A drone's battery tray hangs under its body from one bracket on each side; 4,000 brackets are needed a year. Measured from the aircraft's centreline and the floor's underside, the floor has M4 inserts 52 mm out, 59 mm fore and aft. The tray's top lies 113 mm lower. The tray is 178 × 216 mm and is screwed on from below with 2.9 × 9.5 mm tapping screws at 82 mm out, 56.5 and 104 mm fore and aft. Leg fittings occupy the floor from 65 mm outward, between 38 and 79 mm fore and aft. Their flanges are 6 mm thick; below them a barrel 22 mm across leans outward by 19.5°, its axis starting 79 mm out at the floor. The battery between the brackets is 94 mm wide and 62 mm high. Tray, battery and payload weigh about 5.2 kg, and a hard landing triples that.

The inserts lie 30 mm inboard of the tray's screws, and the leg fittings are in the way between them. So the bracket steps inward as it rises: an upright part, then a slope to a foot that ends 61 mm out, 4 mm clear of the leg fittings at the floor. Lower down there is less room: 1 mm further out, the slope would pass their flanges by only 0.2 mm and their barrels by 0.4 mm, and the play in both parts' screw holes can take up 0.3 mm. Where it stands, it passes both by 1.1 mm, and its inner face clears the heads of the foot's screws by 0.7 mm.

Three times 5.2 kg is 153 N, about 38 N for each of the four feet. Over the 30 mm offset that is 1.15 N m at the screw; a foot 4 mm thick, counted only over the post's 25 mm less the 4.5 mm hole, sees some 21 MPa. PA6-GF30 carries this easily, and one moulding replaces rail, posts and feet.

Two posts, 25 mm wide, stand on a rail 12.5 × 9 mm that supports the tray along its full 216 mm. The space between the posts is open up to a bar, 12 mm high, that joins their tops and feet. Pockets in the inner face leave a 2.6 mm skin with ribs, so the walls of posts and rail cool evenly. A solid bar would be almost 6 mm thick, cool last and could sink, so it has a pocket too, to the same skin. The mould opens sideways, and slides form the screw holes at top and bottom.

CAD program (CadQuery, mm):

```python
"""Hanger. x = 0 lies 76.5 mm out from the aircraft's centreline, and x runs outward; y runs fore and aft; z = 0 is the tray's top, 113 mm below the floor's underside."""

import math
import cadquery as cq

DRAFT = 1
FINE_DRAFT = 0.6
FLOOR_Z = 416
TRAY_Z = 303
TRAY_L = 216
RAIL_W = 12.5
RAIL_H = 9
POST_Y = 44
POST_W = 25
HANGER_SKIN = 2.6
HANGER_H = FLOOR_Z - TRAY_Z
HANGER_FOOT_T, HANGER_FOOT_END, HANGER_SCREW = 4, -30, (-24.5, 59)
HANGER_OUTSIDE = [(RAIL_W, 0), (RAIL_W, 22), (6, 42), (6, 67), (-15.5, HANGER_H)]  # the slope passes the leg fittings by 1.1
HANGER_INSIDE = [(-20, HANGER_H - HANGER_FOOT_T - 0.06), (0, 66), (0, 0)]
TRAY_SCREW_X, TRAY_SCREW_Y = 5.5, (-104, -56.5, 56.5, 104)
SIDES = (1, -1)


def tan(degrees):
    return math.tan(math.radians(degrees))


def anticlockwise(corners):
    area = sum(a[0] * b[1] - b[0] * a[1] for a, b in zip(corners, [*corners[1:], corners[0]]))
    return list(corners) if area > 0 else list(corners)[::-1]


def rounding(before, corner, after, radius):
    """Start, middle and end of the arc that rounds a corner."""
    back, on = (before - corner).normalized(), (after - corner).normalized()
    half = back.getAngle(on) / 2
    reach = radius / math.tan(half)
    return corner + back * reach, corner + (back + on).normalized() * (radius / math.sin(half) - radius), corner + on * reach


def contour(corners, x):
    """A wire through corners (y, z) or (y, z, radius), square to X at x."""
    corners = anticlockwise(corners)
    points = [cq.Vector(c[0], c[1], 0) for c in corners]
    turns = [rounding(points[i - 1], p, points[(i + 1) % len(points)], c[2]) if len(c) > 2 and c[2] else (p,) for i, (p, c) in enumerate(zip(points, corners))]
    last = turns[-1][-1]
    wire = cq.Workplane("YZ", origin=(x, 0, 0)).moveTo(last.x, last.y)
    for start, *arc in turns:
        wire = wire.lineTo(start.x, start.y)
        if arc:
            wire = wire.threePointArc(*[(p.x, p.y) for p in arc])
    return wire.close().val()


def inset(corners, by):
    """The same outline, moved inward all round."""
    corners, moved = anticlockwise(corners), []
    for i, c in enumerate(corners):
        a, p, b = (cq.Vector(q[0], q[1], 0) for q in (corners[i - 1], c, corners[(i + 1) % len(corners)]))
        m, n = (cq.Vector(-d.y, d.x, 0).normalized() for d in (p - a, b - p))
        p = p + (m + n) * (by / (1 + m.dot(n)))
        radius = max(c[2] - math.copysign(1, m.cross(n).z) * by, 0.5) if len(c) > 2 and c[2] else 0
        moved.append((p.x, p.y, radius))
    return moved


def drafted(corners, x, length, taper, by=0):
    """A block that runs outward from x, inset by so much at its start and narrowing by the taper."""
    sections = [contour(inset(corners, by), x), contour(inset(corners, by + length * tan(taper)), x + length)]
    return cq.Workplane(obj=cq.Solid.makeLoft(sections, True))


def mirrored_x(half):
    return [*half, *[(-c[0], *c[1:]) for c in half[::-1] if c[0]]]


def oblong(width, height, radius=0, x=0, y=0):
    return [(x + i * width / 2, y + j * height / 2, radius) for i, j in ((1, -1), (1, 1), (-1, 1), (-1, -1))]


def hanger_pockets():
    """The pockets in the inner face of posts, rail and bar."""
    middle, rib = POST_Y + POST_W / 2, 2.6
    skin = [(x - HANGER_SKIN - (0.3 if z > 60 else 0), z) for x, z in HANGER_OUTSIDE]
    pockets = drafted(oblong(2 * POST_Y, 5, 1, 0, 106), -21, 9, DRAFT)  # the bar's
    for end in SIDES:
        near, far, low = POST_Y + rib, POST_Y + POST_W - rib, RAIL_H
        gusset = [(near - 12, low, 0.8), (far, low, 1), (far, 38, 2), (near, 38, 2), (near, low + 11, 2)]
        for corners in ([(end * y, z, r) for y, z, r in gusset], oblong(far - near, 27.5, 2, end * middle, 53.75)):
            pockets = pockets.union(drafted(corners, -1, RAIL_W, DRAFT))
        pockets = pockets.union(drafted(oblong(POST_W - 2 * rib - 0.5, 36, 2, end * middle, 87.5), -20, 24, DRAFT))
        for y0, y1 in ((1.2, middle - 3.2), (middle + 3.2, TRAY_SCREW_Y[-1] - 3.2)):
            pockets = pockets.union(drafted(oblong(y1 - y0, 4, 1, end * (y0 + y1) / 2, RAIL_H / 2), -1, RAIL_W, DRAFT))
    within = cq.Workplane("XZ").polyline([*skin, (-40, HANGER_H), (-40, 0)]).close().extrude(TRAY_L, both=True)
    return pockets.intersect(within)


def hanger_holes(end):
    """For the screws into the body (1) and the screws of the tray (-1)."""
    if end > 0:
        depth = HANGER_FOOT_T + 0.5
        points = [(HANGER_SCREW[0], side * HANGER_SCREW[1], HANGER_H - depth) for side in SIDES]
        cone = cq.Solid.makeCone(2.15, 2.25, depth)
    else:
        points = [(TRAY_SCREW_X, y, 0) for y in TRAY_SCREW_Y]
        cone = cq.Solid.makeCone(1.24, 1.14, RAIL_H - 1)
    return cq.Workplane("XY").pushPoints(points).eachpoint(lambda place: cone.moved(place))


depth, post = RAIL_W - HANGER_FOOT_END, POST_Y + POST_W
grow = -HANGER_FOOT_END * tan(FINE_DRAFT)
outline = mirrored_x([(TRAY_L / 2, -2), (TRAY_L / 2, RAIL_H, 1.5), (post, RAIL_H, 2), (post, HANGER_H + 2)])
hanger = drafted(outline, HANGER_FOOT_END, depth, FINE_DRAFT, -grow)
window = mirrored_x([(POST_Y - 12, RAIL_H, 3), (POST_Y, RAIL_H + 12, 3), (POST_Y, HANGER_H - 12, 6)])
hanger = hanger.cut(drafted(window, HANGER_FOOT_END, depth, -FINE_DRAFT, grow))
side = [*HANGER_OUTSIDE, (HANGER_FOOT_END, HANGER_H), (HANGER_FOOT_END, HANGER_H - HANGER_FOOT_T + 0.06), *HANGER_INSIDE]
hanger = hanger.intersect(cq.Workplane("XZ").polyline(side).close().extrude(TRAY_L, both=True))
hanger = hanger.cut(hanger_pockets())
for end in SIDES:
    hanger = hanger.cut(hanger_holes(end))

result = hanger
```
